- Closes the gear train on one cheek of a robot's wrist and carries the outer bearings of its two idlers.
- Datum: bend axis on the cheek's joint face; distances run back from it, heights outward.
- Gears: tip diameters 204, 164, 120 and 52 at 0, 180, 318 and 400 mm. They end at most 28 mm above the face; end washers reach 32, and 13 mm screw heads on the first and last shafts reach 40.
- Idler bearings: 42 x 12, at 180 and 318, inner faces at 35. They must not locate the shafts endways. Each bears up to 0.9 kN.
- Cheek: rim of 131 mm radius round 0 and 400; O-ring on a 114.5 line; twenty M6 on a 121 line; 10 mm dowels at 120 (122.5 above) and 360 (122.5 below), standing out 10.
- Bought sealing caps, 12 thick: 160, 120, 90 and 62 over the four shafts.
- Grease inside, hosing outside (IP67). 300 a year.

This cover is also a bearing housing, so it needs a thick roof and an exact position. It is sand-cast in A356, joint face down, and milled from both sides.

The gear room is 35 mm deep and leaves at least 6 mm round every gear. The whole cover is 70 mm high. Of the 35 mm roof, a bearing seat takes 12.3 and a cap seat 12, which leaves 10.7 between them. The extra 0.3 gives the bearing room to float endways, but a K7 seat could be up to 0.018 mm tight on its ring and hold it fast. Both seats are therefore 42 H7 (42.000 to 42.025 mm), in which the ring slides. The load presses its seat with only 900 / (42 × 12) = 1.8 MPa.

One dowel enters a round reamed hole and centres the cover. The other enters a slot 12 mm long, so the distance between the dowels may stray without straining the shafts.

A 36 mm hole through the roof at each shaft gives the end screws room and shows the shaft's end once a cap is off. Above a 24 mm skirt the sides slope in. The twenty screws sit in spot-faces on that skirt. Two plugged ports take the grease.

CAD program (build123d, mm):

```python
"""Gear cover."""

import math
from collections import namedtuple
from functools import cache
from build123d import *

DRAFT = 1.5
STOCK = 4  # on cast faces that are machined
LEAD = 0.8  # lead-in of bores and spigots
END_FLOAT = 0.3  # of the bearing that doesn't locate its shaft
PITCH = {3: 0.5, 4: 0.7, 5: 0.8, 6: 1, 8: 1.25, 10: 1.5, 12: 1.75, 16: 2, 24: 3}
TAP_DRILL = {3: 2.5, 4: 3.3, 5: 4.2, 6: 5, 8: 6.8, 10: 8.5, 12: 10.2, 16: 14, 24: 21}
CLEAR = {3: 3.4, 4: 4.5, 5: 5.5, 6: 6.6, 8: 9, 10: 11, 12: 13.5, 16: 17.5}
SINK = {6: 11, 8: 15, 10: 18, 12: 20, 16: 26}
DRILL_POINT, LARGEST_DRILL = 140, 18  # larger holes have a flat bottom
PORT, PORT_PITCH = 10, 1  # DIN 906 plugs close the grease ports
WRIST_MODULE = 2
BEND_TEETH = (24, 58, 80, 100)
BEND_SHAFTS = [-WRIST_MODULE * sum(a + b for a, b in zip(BEND_TEETH[k:], BEND_TEETH[k + 1:])) / 2 for k in range(4)]
DOWEL_D, DOWEL_L = 10, 20
DOWEL_SLOT = (12, DOWEL_D + 0.03)  # length, width (F8 on the m6 dowel)
FORK_R = 131
FORK_RIGHT = -145
FORK_LENGTH = -BEND_SHAFTS[0]
COVER_SCREW_R = 121
GEAR_COVER_Y, GEAR_COVER_SKIRT, GEAR_COVER_TOP = -215, 24, (94, 50)
GEAR_ROOM_Y, GEAR_ROOM_RADII = -180, (110, 62)
CAP_D, CAP_T = (62, 90, 120, 160), 12
IDLER_BEARING = (20, 42, 12)
IDLER_BORE = IDLER_BEARING[1] + 0.01  # H7: the outer ring floats
O_GROOVE = (3, 1.6)
Flat = namedtuple("Flat", "on w h r band rise", defaults=(None, STOCK + 1))  # a milled face: a rounded rectangle, or a band along its rim
Bore = namedtuple("Bore", "on d depth core", defaults=(0,))  # core: the width of the opening that is there before
Step = namedtuple("Step", "on d rim rise")  # the back of a flange, cut from d out to its rim
Holes = namedtuple("Holes", "on points d depth kind sink rise fine point", defaults=("drill", None, 0, 0, DRILL_POINT))  # sink: (d, depth); rise: metal above the plane; fine: pitch; point: of the drill
Groove = namedtuple("Groove", "on w h r")  # for an O-ring, along a rounded rectangle
Slot = namedtuple("Slot", "on length d depth")  # with round ends, along the plane's x
SLOPE = math.tan(math.radians(DRAFT))


def facing(way, x=0, y=0, z=0):
    """The plane through a point that looks along "+x", "-y" and so on."""
    normal = [(way[1] == axis) * (1 if way[0] == "+" else -1) for axis in "xyz"]
    return Plane((x, y, z), x_dir=(0, 1, 0) if way[1] == "x" else (1, 0, 0), z_dir=normal)


def moved_to(on, u, v, w=0):
    return Plane(on.from_local_coords((u, v, w)), x_dir=on.x_dir, z_dir=on.z_dir)


def polar(r, angle, u=0, v=0):
    return u + r * math.cos(math.radians(angle)), v + r * math.sin(math.radians(angle))


def grid_of(w, h):
    return [(a * w / 2, b * h / 2) for a, b in ((1, 1), (-1, 1), (-1, -1), (1, -1))]


def belt(circles, grow=0):
    """The outline that runs anticlockwise round circles (u, v, r); a negative r is a hollow corner."""
    circles = [(Vector(u, v), r + grow) for u, v, r in circles]
    if len(circles) == 1:
        return Wire.make_circle(circles[0][1], Plane(circles[0][0]))
    runs, edges = [], []
    for (a, ra), (b, rb) in zip(circles, circles[1:] + circles[:1]):
        angle = math.atan2((b - a).Y, (b - a).X) - math.acos((ra - rb) / (b - a).length)
        out = Vector(math.cos(angle), math.sin(angle))
        runs.append((a + out * ra, b + out * rb))
    for (a, b), (c, _) in zip(runs, runs[1:] + runs[:1]):
        edges.append(Edge.make_line(a, b))
        if (c - b).length > 1e-6:
            edges.append(Edge.make_tangent_arc(b, b - a, c))
    return Wire(edges)


def corners(points):
    """The circles that round an anticlockwise polygon of (u, v) or (u, v, radius)."""
    circles = []
    for before, here, after in zip(points[-1:] + points[:-1], points, points[1:] + points[:1]):
        at, r = Vector(*here[:2]), here[2] if len(here) > 2 else 0
        a, b = (Vector(*before[:2]) - at).normalized(), (Vector(*after[:2]) - at).normalized()
        centre = at + (a + b) * (r / abs(a.cross(b).Z)) if r else at
        circles.append((centre.X, centre.Y, math.copysign(r, b.cross(a).Z)))
    return circles


def turned(profile, on=Plane.XY):
    """An anticlockwise profile of (r, z) or (r, z, radius), revolved about the plane's normal."""
    return on * Solid.revolve(Plane.XZ * Face(belt(corners(profile))), 360, Axis.Z)


def prism(on, circles, height):
    return Solid.extrude(on * Face(belt(circles)), on.z_dir * height)


def oblong(w, h, r, u=0, v=0):
    """The circles of a rounded rectangle, a slot or a disc."""
    return list(dict.fromkeys((u + a, v + b, r) for a, b in grid_of(w - 2 * r, h - 2 * r)))


def pad(on, circles, up, down=0, edge=0, slope=SLOPE):
    """A boss that leaves the plane with draft, to one side or both, its far edges rounded."""
    heights = [-down] * bool(down) + [0, up]
    solid = Solid.make_loft([on.offset(h) * belt(circles, -slope * abs(h)) for h in heights], ruled=True)
    level = lambda e, h: all(abs(on.to_local_coords(e @ t).Z - h) < 1e-3 for t in (0, 0.5))
    return solid.fillet(edge, [e for e in solid.edges() if any(h and level(e, h) for h in heights)]) if edge else solid


def drilled_depth(holes):
    """How deep the drill's full diameter goes: a tapped hole has three pitches of run-out."""
    return holes.depth + {"tap": 3 * PITCH.get(holes.d, holes.fine), "ream": 2}.get(holes.kind, 0)


def drill_size(holes):
    if holes.fine:
        return holes.d - holes.fine
    return TAP_DRILL[holes.d] if holes.kind == "tap" else holes.d - 0.15 * (holes.kind == "ream")


def swarf(cut):
    """The solids that one machining feature takes away."""
    if isinstance(cut, Flat):
        return [prism(cut.on, oblong(cut.w, cut.h, cut.r), cut.rise)]
    if isinstance(cut, Groove):
        outer, inner = [belt(oblong(cut.w, cut.h, cut.r), s * O_GROOVE[0] / 2) for s in (1, -1)]
        return [Solid.extrude(cut.on.offset(1) * Face(outer, [inner]), cut.on.z_dir * (-1 - O_GROOVE[1]))]
    r = cut.d / 2
    if isinstance(cut, Slot):
        return [prism(cut.on.offset(1), oblong(cut.length, cut.d, r), -1 - cut.depth)]
    if isinstance(cut, Step):
        return [turned([(r, 0), (cut.rim / 2 + 5, 0), (cut.rim / 2 + 5, cut.rise), (r, cut.rise)], cut.on)]
    if isinstance(cut, Bore):
        return [turned([(0, -cut.depth), (r, -cut.depth), (r, -LEAD), (r + LEAD + 0.2, 0.2), (0, 0.2)], cut.on)]
    core, deep, top = drill_size(cut) / 2, drilled_depth(cut), cut.rise + 1
    profile = [(0, -deep - core / math.tan(math.radians(cut.point / 2)) * (cut.d <= LARGEST_DRILL)), (core, -deep)]
    profile += [(core, -cut.depth), (r, -cut.depth)] * (core < r)
    profile += [(r, -cut.sink[1]), (cut.sink[0] / 2, -cut.sink[1]), (cut.sink[0] / 2, top)] if cut.sink else [(r, top)]
    hole = turned(profile + [(0, top)])
    return [moved_to(cut.on, *p) * hole for p in cut.points]


def machine(cuts):
    """Cuts faces and bores, then holes into the part that is being built."""
    for cut in cuts.values():
        if not isinstance(cut, Holes):
            add(swarf(cut), mode=Mode.SUBTRACT, clean=False)
    add([s for cut in cuts.values() if isinstance(cut, Holes) for s in swarf(cut)], mode=Mode.SUBTRACT, clean=False)


def ports(on, points, depth, rise=0):
    return Holes(on, points, PORT, depth, "tap", None, rise, PORT_PITCH)


def dowel_slot(on, at, centre=(0, 0)):
    """For a dowel that only clocks a piece: the slot points at the pilot or the dowel that centres it, so their distance may stray"""
    origin = on.from_local_coords(at)
    return Slot(Plane(origin, x_dir=origin - on.from_local_coords(centre), z_dir=on.z_dir), *DOWEL_SLOT, DOWEL_L / 2 + 1)


FORK = [(0, 0, FORK_R), (-FORK_LENGTH, 0, FORK_R)]


def cover_screws(along, round_end):
    """Screw places round a wrist cover: so many along each side, and at these angles round each end."""
    sides = [(-FORK_LENGTH * k / (along - 1), s * COVER_SCREW_R) for s in (-1, 1) for k in range(along)]
    return sides + [polar(COVER_SCREW_R, a + turn, x) for x, turn in ((0, 0), (-FORK_LENGTH, 180)) for a in round_end]


GEAR_COVER_SCREWS = cover_screws(6, (-54, -18, 18, 54))
GEAR_COVER_DOWELS = [(-0.3 * FORK_LENGTH, COVER_SCREW_R + 1.5), (-0.9 * FORK_LENGTH, -COVER_SCREW_R - 1.5)]


@cache
def gear_cover_skin():
    """Drawn on its joint face, z outward."""
    high = FORK_RIGHT - GEAR_COVER_Y
    top = [(u, v, r) for (u, v, _), r in zip(FORK, GEAR_COVER_TOP)]
    shell = Solid.make_loft([Pos(0, 0, -STOCK) * belt(FORK), Pos(0, 0, GEAR_COVER_SKIRT) * belt(FORK, -1), Pos(0, 0, high) * belt(top)], ruled=True)
    with BuildPart() as skin:
        add(shell)
        fillet([e for e in skin.edges() if (e @ 0).Z > 0 and abs((e @ 0).Z - (e @ 1).Z) < 1e-3], 10)
    return skin.part


def gear_cover_room():
    return pad(facing("+z", z=-STOCK - 1), [(u, v, r + 1) for (u, v, _), r in zip(FORK, GEAR_ROOM_RADII)], FORK_RIGHT - GEAR_ROOM_Y + STOCK + 1, edge=4)


def gear_cover_cuts():
    high, floor = FORK_RIGHT - GEAR_COVER_Y, FORK_RIGHT - GEAR_ROOM_Y
    centring, clocking = [(u, -v) for u, v in GEAR_COVER_DOWELS]
    return {"joint face": Flat(facing("-z", -FORK_LENGTH / 2), FORK_LENGTH + 2 * FORK_R + 10, 2 * FORK_R + 10, FORK_R + 5, 80),
            **{f"idler seat {k}": Bore(facing("-z", BEND_SHAFTS[k], 0, floor), IDLER_BORE, IDLER_BEARING[2] + END_FLOAT, IDLER_BEARING[1] - 6) for k in (1, 2)},
            **{f"cap seat {k + 1}": Bore(facing("+z", x, 0, high), d, CAP_T) for k, (x, d) in enumerate(zip(BEND_SHAFTS, CAP_D))},
            "sight holes": Holes(facing("+z", z=high), [(x, 0) for x in BEND_SHAFTS], IDLER_BEARING[1] - 6, high - floor + 1),
            "dowel": Holes(facing("-z"), [centring], DOWEL_D, DOWEL_L / 2 + 1, "ream"),
            "dowel slot": dowel_slot(facing("-z"), clocking, centring),
            "ports": ports(facing("+z", z=high), [(-105, s * 58) for s in (-1, 1)], high - floor + 4),
            "screws": Holes(facing("+z", z=GEAR_COVER_SKIRT), GEAR_COVER_SCREWS, CLEAR[6], GEAR_COVER_SKIRT + 1, sink=(SINK[6] + 3, 5), rise=25)}


with BuildPart() as cover:
    add(gear_cover_skin())
    add(gear_cover_room(), mode=Mode.SUBTRACT)
    machine(gear_cover_cuts())

result = cover.part
```
